Job: turn a piston's 5.1 mm forward stroke into the outward motion of four gripper slides, and pull them back again.

Heights are from the rear of a 6.2 mm dividing wall, with the piston back.

- The wall has a 10 H7 guide with an O-ring in it. In front is a 23 H7 cavity, closed by a plate at 17.7. Both sizes hold before a hard coat, which takes 0.025 mm off each diameter.
- The piston seats on the part's rear end at -8.6. An M5 screw enters 7 mm there and is tightened to 5 N m.
- Each slide, at 90° to the next, has a T-head 6.6 wide and 1.68 thick on a 3.1 web, with 2.56 mm free behind it. Its face leans inward going forward, at 40° to the axis, and crosses radius 6.5 at height 9.2.
- Force: 563 N forward, 508 N back; one slide may take it all.
- In assembly the slides are already in their guides when this part goes in from the front.

2,000 a year. The shop has no wire erosion.

Everything here slides, so rod and head are one piece of stainless 420, turned, hardened and ground. A centre hole in the front lets both diameters be ground in one holding. It is a 60° cone, 2.5 mm wide at the mouth, because in a plain 90° cone a 60° centre would bear only on its tip. A sharp centre reaches 2.17 mm below the front face, so a 1 mm pilot, drilled 2.5 mm deep from that face, keeps its tip free.

The 9.94 rod runs in the wall. The 22.94 head runs in the cavity, level with the ramps, where it takes the side load if one slide stops first. The head is 5.3 high and ends its stroke 0.5 mm short of the plate.

Four T-slots, 7 wide and 1.8 deep, slope at 40°. Their floors push the slides out and 2.3 mm lips pull them in. No grinding wheel gets inside and wire erosion isn't available, so the slots are milled to size before hardening, with 0.12 mm of play for the T-heads. The 3.5 mm throats flare at their lower mouths, so the wedge finds the waiting slides as it is pushed in.

The part in build123d (millimetres):

```python
"""Wedge. Origin on the rod's end."""

from math import cos, radians, sin, tan
from build123d import *

EDGE = 0.3  # edge break and lead-in
PLAY = 0.06
DRILL_POINT = 140
TAP_DRILL = {2.5: 2.05, 4: 3.3, 5: 4.2}  # ISO metric coarse
MOUTH = 0.4  # a tapped hole's countersink is this much wider than its thread
JAWS = 4
ROD_D, CAVITY_D = 10, 23  # the wedge's two bearings: its rod runs in the wall, its head in the cavity
BOLT_M = 5
RAMP = 40  # degrees from the axis
WEDGE_D, WEDGE_H, ROD_L = CAVITY_D - PLAY, 5.3, 15.4
CENTRE_D, CENTRE_ANGLE = 2.5, 60  # centre hole, for grinding rod and head in one holding
CENTRE_PILOT_D, CENTRE_DRILLED = 1, 2.5  # its pilot, which keeps the centre's tip free
ROD_RELIEF_W, ROD_RELIEF_D, ROD_LEAD, ROD_LEAD_L = 0.8, 9.5, 0.3, 0.8
ROD_THREAD, ROD_DRILLED = 8.5, 10.5
RAMP_TOP_R = 4  # where a ramp leaves the wedge's top
HOOK_W, HOOK_T, THROAT_W, LIP_T = 7, 1.8, 3.5, 2.3  # T-slots, milled to size before hardening in place of wire erosion
FLARE_FROM, FLARE_L, FLARE = 7.5, 1.5, 0.5  # lead-in at a throat's lower mouth, measured down the ramp
WEDGE_L = ROD_L + WEDGE_H
JAW_ANGLES = [k * 360 / JAWS for k in range(JAWS)]


def point_length(d):
    return d / 2 / tan(radians(DRILL_POINT / 2))


def turned(profile):
    """A solid of revolution about Z from (radius, z) corners."""
    with BuildPart(mode=Mode.PRIVATE) as solid:
        with BuildSketch(Plane.XZ) as section:
            Polygon(*profile, align=None)
        revolve(section.sketch, Axis.Z)
    return solid.part


def tapped(m, thread, depth):
    """A tapped hole down from z = 0: countersink, thread, tap drill and its point."""
    core, sink = TAP_DRILL[m] / 2, MOUTH / 2
    return turned([(0, 0), (0, -depth - point_length(2 * core)), (core, -depth), (core, -thread), (m / 2, -thread), (m / 2, -sink), (m / 2 + sink, 0)])


def ramp_section(x, z):
    """The plane square to a ramp through (x, 0, z): its x runs across the ramp, its y away from the wedge's core."""
    return Plane((x, 0, z), x_dir=(0, -1, 0), z_dir=(-sin(radians(RAMP)), 0, cos(radians(RAMP))))


def ramp_plane(x, z):
    """The plane of a ramp through (x, 0, z): its x runs down the ramp, its normal away from the wedge's core."""
    return Plane((x, 0, z), x_dir=(sin(radians(RAMP)), 0, -cos(radians(RAMP))), z_dir=(cos(radians(RAMP)), 0, sin(radians(RAMP))))


def both_sides(half):
    """An outline that is symmetric about X, anticlockwise, from its corners on +Y in the order of rising x."""
    return [(x, -y) for x, y in half] + half[::-1]


def throat_outline():
    """The plan of the gap between two lips, on its ramp."""
    y = THROAT_W / 2
    return both_sides([(-HOOK_W, y), (FLARE_FROM, y), (FLARE_FROM + FLARE_L, y + FLARE), (FLARE_FROM + HOOK_W, y + FLARE)])


rod, r, relief = (ROD_D - PLAY) / 2, WEDGE_D / 2, ROD_L - ROD_RELIEF_W
pilot, cone_depth = CENTRE_PILOT_D / 2, (CENTRE_D - CENTRE_PILOT_D) / 2 / tan(radians(CENTRE_ANGLE / 2))
with BuildPart() as wedge:
    add(turned([
        (0, 0), (rod - ROD_LEAD, 0), (rod, ROD_LEAD_L), (rod, relief), (ROD_RELIEF_D / 2, relief), (ROD_RELIEF_D / 2, ROD_L),
        (r - EDGE, ROD_L), (r, ROD_L + EDGE), (r, WEDGE_L - EDGE), (r - EDGE, WEDGE_L), (CENTRE_D / 2, WEDGE_L),
        (pilot, WEDGE_L - cone_depth), (pilot, WEDGE_L - CENTRE_DRILLED), (0, WEDGE_L - CENTRE_DRILLED - point_length(CENTRE_PILOT_D))]))
    # Four sloping T-slots, each with a flat over its lips and a flared throat; the round lands between them run in the cavity
    for angle in JAW_ANGLES:
        with BuildSketch(Plane(Rot(0, 0, angle) * ramp_section(RAMP_TOP_R, WEDGE_L).location)):
            Rectangle(HOOK_W, HOOK_T, align=(Align.CENTER, Align.MIN))
            with Locations((0, HOOK_T + LIP_T)):
                Rectangle(WEDGE_D, WEDGE_H, align=(Align.CENTER, Align.MIN))
        extrude(amount=WEDGE_D, both=True, mode=Mode.SUBTRACT)
        with BuildSketch(Plane(Rot(0, 0, angle) * ramp_plane(RAMP_TOP_R, WEDGE_L).location)):
            Polygon(*throat_outline(), align=None)
        extrude(amount=WEDGE_H, mode=Mode.SUBTRACT)
    with Locations(Rot(180, 0, 0)):
        add(tapped(BOLT_M, ROD_THREAD, ROD_DRILLED), mode=Mode.SUBTRACT)

result = wedge.part
```
